The camera head of our robot turns endlessly round a fixed, hollow spindle. Design it. Heights from the column's top face, in mm.

From below up:
- A slip ring for the head's cables: body 12.5 in diameter and 20 long, on a 31 flange with two M3 screws on a 24 circle. It enters from below, leads upward.
- The base: a downward face at 16 in a 56 pocket, with four M4 threads on a 42 circle and a 28 bore above.
- A lip seal for a 28 shaft, 34 to 38.
- Two ball bearings, 25 bore, at 41 to 48 and 51 to 58, with a loose inner-ring spacer.
- A worm wheel, 17 bore, 58 to 73, with a 5 wide keyway.
- A shaft crosses above; stay below 91.

The wheel must not turn under 5.5 N m. The head weighs about 5 kg. Rain reaches the seal. 100 a year.

The neighbours stack up in falling diameters, so the spindle is a stepped part turned from bar. I choose 303 stainless because the seal's lip runs on bare metal in the wet.

A 50 mm flange, 6 mm thick, bolts up against the base. The 28 mm section fills the base's bore, carries the seal and ends in a shoulder at 41 mm. An M16 × 1 nut on top clamps wheel, bearings and spacer against that shoulder. The 25 mm seat stops 0.4 mm short of the upper bearing's face, so the nut presses on the rings.

The relief below the thread is 14.4 mm in diameter. An M16 × 1 nut's bore may be as small as 14.92 mm, so on a 15 mm relief, 0.08 mm too thick, the nut could jam 1.5 mm above the wheel and clamp nothing. 14.4 mm leaves a 2.2 mm wall round the 10 mm bore.

The key takes 5.5 / 0.0085 = 650 N. Over 7 mm of straight flank and 1.5 mm of depth at the key's sides that is 62 MPa.

A 13 mm bore takes the slip ring up to 38 mm. Above that it narrows to 10 mm, which leaves 1.6 mm under the key seat. The spindle ends at 80 mm. The leads turn with the head inside this bore, and a sharp edge at its upper mouth could chafe them through, so the mouth is rounded to a 1 mm radius.

The model, in CadQuery:

```python
"""Pan spindle."""

from math import cos, radians, sin

import cadquery as cq


def polar(r, angle):
    return r * cos(radians(angle)), r * sin(radians(angle))


def ring_of(r, count, start=0):
    return [polar(r, start + 360 * k / count) for k in range(count)]


PITCH = {3: 0.5, 4: 0.7, 5: 0.8, 6: 1, 8: 1.25}
TAP_DRILL = {3: 2.5, 4: 3.3, 5: 4.2, 6: 5, 8: 6.8}
CLEAR = {3: 3.4, 4: 4.5, 5: 5.5, 6: 6.6, 8: 9}
PAN_BEARINGS = (41, 51)
PAN_BOSS = 58
SHAFT_D = 17
SHAFT_BORE = 10
SPINDLE_SCREWS = ring_of(21, 4, 45)
SLIP_SCREWS = ring_of(12, 2)
GEAR_FACE = 8
GEAR_HUB = 7
WORM_Z = PAN_BOSS + GEAR_HUB + GEAR_FACE / 2


def rods(points, d, low, high):
    return cq.Workplane("XY", origin=(0, 0, low)).pushPoints(points).circle(d / 2).extrude(high - low)


def seat(d, low, high, lead=0.6):
    return [(d / 2, low), (d / 2, high - lead), (d / 2 - lead, high)]


SPINDLE_FLANGE = (10, 16)
KEY = (5, 3, 12)  # DIN 6885-3 for a 17 mm shaft: width, height and length
KEY_FLOOR = SHAFT_D / 2 - 1.9

KEY_Z, NUT_Z = WORM_Z - 4, WORM_Z + GEAR_FACE / 2
SPINDLE_TOP = NUT_Z + 7
RELIEF_D, MOUTH_R = 14.4, 1  # the relief passes the smallest M16 x 1 nut, with a bore of 14.92; the bore's round mouth spares the turning leads


def make_pan_spindle():
    """Stands still."""
    low, high = SPINDLE_FLANGE
    profile = [
        (6.5, low), (24.5, low), (25, low + 0.5), (25, high),
        *seat(27.98, high, PAN_BEARINGS[0]),
        *seat(24.99, PAN_BEARINGS[0], PAN_BOSS - 0.4),
        (SHAFT_D / 2 - 0.01, PAN_BOSS - 0.4), (SHAFT_D / 2 - 0.01, NUT_Z - 0.5),
        (RELIEF_D / 2, NUT_Z - 0.5), (RELIEF_D / 2, NUT_Z + 1.5),
        *seat(16, NUT_Z + 1.5, SPINDLE_TOP),
        (SHAFT_BORE / 2, SPINDLE_TOP), (SHAFT_BORE / 2, 38), (6.5, 38),
    ]
    part = (
        cq.Workplane("XZ")
        .polyline(profile)
        .close()
        .revolve(360, (0, 0), (0, 1))
        .faces(">Z")
        .edges(cq.selectors.RadiusNthSelector(0))
        .fillet(MOUTH_R)
    )
    part = part.cut(rods(SPINDLE_SCREWS, CLEAR[4], low, high))

    # Blind threads; the drill goes three pitches further.
    part = part.cut(rods(SLIP_SCREWS, 3, low, low + 4.5))
    part = part.cut(rods(SLIP_SCREWS, TAP_DRILL[3], low, low + 4.5 + 3 * PITCH[3]))

    key_seat = (
        cq.Workplane("YZ", origin=(KEY_FLOOR, 0, KEY_Z))
        .slot2D(KEY[2], KEY[0] - 0.02, 90)  # P9
        .extrude(SHAFT_D - KEY_FLOOR)
    )
    return part.cut(key_seat)


result = make_pan_spindle()
```
